The left forearm of a parallel robot ends here, holding a carbon tube and turning on the wrist pin, with the right forearm's eye between its ears. From the pin's axis and middle plane, two bearings of 8 × 16 × 5 mm, with 18 × 1.1 mm flanges on the outside, need flange seats 39 mm apart; the eye between is 26.2 mm wide over its caps and 19 mm across, and its sleeve, 18 mm thick from 20 mm outward, closes to 33° from this forearm. Outside the ears stand the platform's two uprights, 20 mm wide and with 44.26 mm between them. The tube is 12 mm outside, starts at 31.4 mm and has a cross hole at 48 mm for a 3 mm pin, loads reach 550 N along it in a jam, splashes are usual, and 100 are needed yearly.

The ears have to hold bearings, so each eye is 19 mm across. That leaves 1.5 mm of wall round a 15.99 mm press seat. The ears are 6 mm thick and the slot 27 mm, which clears the caps by 0.4 mm a side. Both seats are reamed in line in one pass, so the bearings share an axis.

At 33° the other forearm's sleeve would run into a plain slot root at 17.5 mm. I scoop the root with a 19 mm cylinder at 32°, which gives the 18 mm sleeve room and stays clear of the tube's socket.

The socket is 12.2 mm wide and runs from 31 to 54 mm. At 550 N the glue sees 0.65 MPa, and a 3 mm cross pin backs it.

The piece is turned from 7075 bar with a 43 mm head and an 18 mm sleeve, then milled, tumbled and anodised.

CAD program (build123d, mm):

```python
"""Wrist fork."""

import math
from functools import cache
from build123d import *

PRESS = 0.01  # of the pivot bearings' outer rings in their light-alloy seats: M7
DOWEL_PRESS = 0.02  # dowel holes are reamed so much under size
GLUE_PLAY = 0.2
EDGE = 0.3
WRIST_BEARING = (8, 16, 5, 18, 1.1)
SEAT_EDGE = 0.2
TUBE_D = 12
SLEEVE_D, SLEEVE_CHAMFER, CROSS_PIN, CROSS_PIN_INSET = 18, 0.8, 3, 6
FORK_WIDTH, FORK_CONE, FORK_LENGTH, FORK_BLEND = 15, (20, 27), 54, 8
SEAM_START, SEAM_DEPTH = 30.5, 0.3  # a line along the front and the rear of each fork's sleeve
FORK_D = 43
FORK_ROOT = 17.5
FORK_SEAT = 31
WRIST_FACE, WRIST_SLOT, WRIST_EYE_RADIUS = 19.5, 27, 9.5
SCOOP_D, SCOOP_ANGLE = 19, 32  # room in the slot's root for the right forearm's sleeve, which closes to 33.3 degrees from this forearm
UPRIGHT_WIDTH = 20
UP = (Align.CENTER, Align.CENTER, Align.MIN)


def polar(radius, angle):
    return Vector(radius * math.cos(math.radians(angle)), radius * math.sin(math.radians(angle)))


def round_circles(circles):
    """The face inside a band that runs anticlockwise round circles (x, y, radius); it passes a negative radius on the hollow side."""
    runs = []
    for (x0, y0, r0), (x1, y1, r1) in zip(circles, circles[1:] + circles[:1]):
        heading = math.degrees(math.atan2(y1 - y0, x1 - x0) - math.asin((r1 - r0) / math.hypot(x1 - x0, y1 - y0)))
        runs.append((Vector(x0, y0) + polar(r0, heading - 90), Vector(x1, y1) + polar(r1, heading - 90), polar(1, heading)))
    edges = []
    for (start, end, heading), following, circle in zip(runs, runs[1:] + runs[:1], circles[1:] + circles[:1]):
        edges.append(Edge.make_line(start, end))
        if circle[2]:
            edges.append(Edge.make_tangent_arc(end, heading, following[0]))
    return Face(Wire(edges))


def half_section(points, plane=Plane.XZ):
    """A face to revolve, from (radius, height) corners; on Plane.XY they are (length, radius)."""
    return plane * Face(Wire.make_polygon([(a, b, 0) for a, b in points]))


def through_hole(diameter, depth, mouth=EDGE, far=0):
    """A hole down from z = 0, chamfered at its mouth and its far end."""
    r = diameter / 2
    ends = [(r, far - depth), (r + far, -depth)] if far else [(r, -depth)]
    return Solid.revolve(half_section([(0, 0), (r + mouth, 0), (r, -mouth), *ends, (0, -depth)]), 360, Axis.Z)


def bearing_seat(bearing, length):
    """One bore for the two bearings of a link. Its middle is the origin."""
    return Pos(Z=length / 2) * through_hole(bearing[1] - PRESS, length, SEAT_EDGE, SEAT_EDGE)


def cut(feature, *places):
    with Locations(*places):
        add(feature, mode=Mode.SUBTRACT)


def barrel(diameter, start, end, mode=Mode.ADD):
    with Locations((0, 0, start)):
        Cylinder(diameter / 2, end - start, align=UP, mode=mode)


def tube_socket(length, depth, outside, tube, chamfer_size):
    """(length, radius) corners of a sleeve's mouth and of the bore that a tube is bonded in."""
    bore = (tube + GLUE_PLAY) / 2
    return [(length - chamfer_size, outside / 2), (length, outside / 2 - chamfer_size), (length, bore + EDGE), (length - EDGE, bore), (length - depth, bore), (length - depth, 0)]


def cross_pin_hole(length):
    with Locations((length - CROSS_PIN_INSET, 0)):
        Cylinder((CROSS_PIN - DOWEL_PRESS) / 2, 2 * SLEEVE_D, mode=Mode.SUBTRACT)


FORK_PROFILE = [(FORK_CONE[0], FORK_D / 2), (FORK_CONE[1], SLEEVE_D / 2), *tube_socket(FORK_LENGTH, FORK_LENGTH - FORK_SEAT, SLEEVE_D, TUBE_D, SLEEVE_CHAMFER)]
FORK_FLARE = (FORK_CONE[1] + 5, SLEEVE_D / 2 + 1.8)  # where the side faces have run out of the cone
FORK_LEAD_IN = 1
WRIST_FORK = dict(eye=WRIST_EYE_RADIUS, slot=WRIST_SLOT, face=WRIST_FACE, spot=UPRIGHT_WIDTH + 2)


def fork_outline(eye):
    """As seen along the pin. An eye that is wider than the neck blends into it."""
    side = FORK_WIDTH / 2 + FORK_BLEND
    waist = [(math.sqrt((eye + FORK_BLEND) ** 2 - side**2) + EDGE, side, -FORK_BLEND)] if eye > FORK_WIDTH / 2 else []
    half = [(FORK_LENGTH + 1, FORK_FLARE[1], 0), (*FORK_FLARE, 0), (FORK_CONE[0], side, -FORK_BLEND), *waist]
    return [(0, 0, eye), *[(x, -y, r) for x, y, r in half[::-1]], *half]


def sleeve_seam():
    """A vee along x, with its root on the origin."""
    rise = 2 * SEAM_DEPTH
    with BuildPart() as vee:
        with BuildSketch(Plane.YZ):
            Polygon((0, 0), (rise, rise), (-rise, rise), align=None)
        extrude(amount=FORK_LENGTH)
        revolve(half_section([(0, 0), (rise, rise), (0, rise)], Plane.YZ), Axis.Z, 180)
    return vee.part


def fork(eye, slot, face, spot):
    """Origin on the pin, which lies along z; the tube leaves along +x."""
    seam = sleeve_seam()
    with BuildPart() as piece:
        revolve(half_section([(-eye - 1, 0), (-eye - 1, FORK_D / 2), *FORK_PROFILE], Plane.XY), Axis.X)
        extrude(round_circles(fork_outline(eye)), FORK_D, both=True, mode=Mode.INTERSECT)
        with BuildSketch(Plane.XZ):
            flank = [(-eye - 1, slot / 2 + FORK_LEAD_IN + 1), (FORK_LEAD_IN - eye, slot / 2), (FORK_ROOT, slot / 2)]
            Polygon(*[(x, -z) for x, z in flank], *flank[::-1], align=None)
        extrude(amount=FORK_D, both=True, mode=Mode.SUBTRACT)
        with Locations(Location(), Rot(X=180)):
            barrel(spot, face, FORK_D, Mode.SUBTRACT)
            cut(seam, (SEAM_START, 0, SLEEVE_D / 2 - SEAM_DEPTH))
        cross_pin_hole(FORK_LENGTH)
    return piece.part


@cache
def make_wrist_fork():
    with BuildPart() as piece:
        add(fork(**WRIST_FORK))
        cut(bearing_seat(WRIST_BEARING, 2 * WRIST_FACE), (0, 0))
        with Locations(Rot(Z=-SCOOP_ANGLE) * Rot(Y=90)):
            barrel(SCOOP_D, 0, FORK_LENGTH, Mode.SUBTRACT)
    return piece.part


result = make_wrist_fork()
```
